A mower's cutting motor hangs in a round cup that moves up and down through a 72.6 mm hole in the floor of a sealed tub, and this part closes the gap against spray, grit and clippings from -10 to 50 °C. Measured down from the floor's underside, the cup's lower end travels from 23 to 63 mm; it is 70 mm across there, widens upwards by 0.6° a side, and has a rebate 1.5 mm wide and 1.2 mm high round its lower edge, which a guard with a 72.4 mm collar closes from below. Against the floor, a screwed ring offers a pocket 113.6 mm across and 1.9 mm deep round a 101 mm bore. The need is 30,000 a year.

The seal must follow 40 mm of travel without pulling on the cup. I use EPDM of 50 Shore A, which stays soft in frost and stands weather. Six flanks between 39 and 49 mm radius measure 67 mm laid out, and the lowest position asks 50 mm of them, so they unfold and do not stretch. At the top they have 10 mm, and with walls of about 1.1 mm they fill 6.4.

The lower end hooks into the cup's rebate with a small lip. It is 73 mm across, so the guard's collar squeezes it onto the cup. The upper end is a flange 1.5 mm thick with a bead 1 mm high, which alone meets the tub; in the 1.9 mm pocket it is squeezed by 0.6 mm.

It is pressed round a mandrel and blown off. The inner folds then stretch by 27%, which this rubber allows.

The part in build123d (millimetres):

```python
"""Bellows. EPDM of 50 Shore A, with a lip under the cup and a bead on the flange.
The origin is on the ground under the cup's axis, z up: the floor's underside lies at z = 105, and the cup is drawn at mid-travel, its lower end 43 below that."""

from build123d import *

FLOOR_Z = 105
CUP_R = 35
CUP_Z = (62, 150)
BELLOWS_LIP_W, BELLOWS_LIP_T = 1.5, 1.2  # the bellows hooks under the cup, where the guard shuts it in
BELLOWS_T, BELLOWS_R, BELLOWS_FLANGE_R = 1.5, (39, 49), 56
SEAL_BEAD_R, SEAL_BEAD_W, SEAL_BEAD_H, SEAL_BEAD_SQUEEZE = 54.5, 2, 1, 0.6  # on the flange; it alone meets the tub
BELLOWS_FLANGE_Z = FLOOR_Z + SEAL_BEAD_SQUEEZE - SEAL_BEAD_H

low, top, (inner, outer) = CUP_Z[0], BELLOWS_FLANGE_Z, BELLOWS_R
folds = [(outer if k % 2 else inner, low + 9 + k * (FLOOR_Z - low - 13) / 6) for k in range(7)]
bead = [(SEAL_BEAD_R + share * SEAL_BEAD_W / 2, top + high) for share, high in ((1, 0), (0.4, SEAL_BEAD_H), (-0.4, SEAL_BEAD_H), (-1, 0))]
lip = [(CUP_R, low + BELLOWS_LIP_T), (CUP_R - BELLOWS_LIP_W, low + BELLOWS_LIP_T), (CUP_R - BELLOWS_LIP_W, low)]
with BuildPart() as bellows:
    with BuildSketch(Plane.XZ):
        with BuildLine():
            Polyline(*lip, (CUP_R + BELLOWS_T, low), (CUP_R + BELLOWS_T, low + 7), *folds, (inner + 1, top - BELLOWS_T), (BELLOWS_FLANGE_R, top - BELLOWS_T), (BELLOWS_FLANGE_R, top),
                     *bead, (inner - 1, top), *[(r - 2.4, z) for r, z in folds[:0:-1]], (inner - 2.4, low + 9), (CUP_R, low + 7.6), close=True)
        make_face()
    revolve(axis=Axis.Z)

result = bellows.part
```
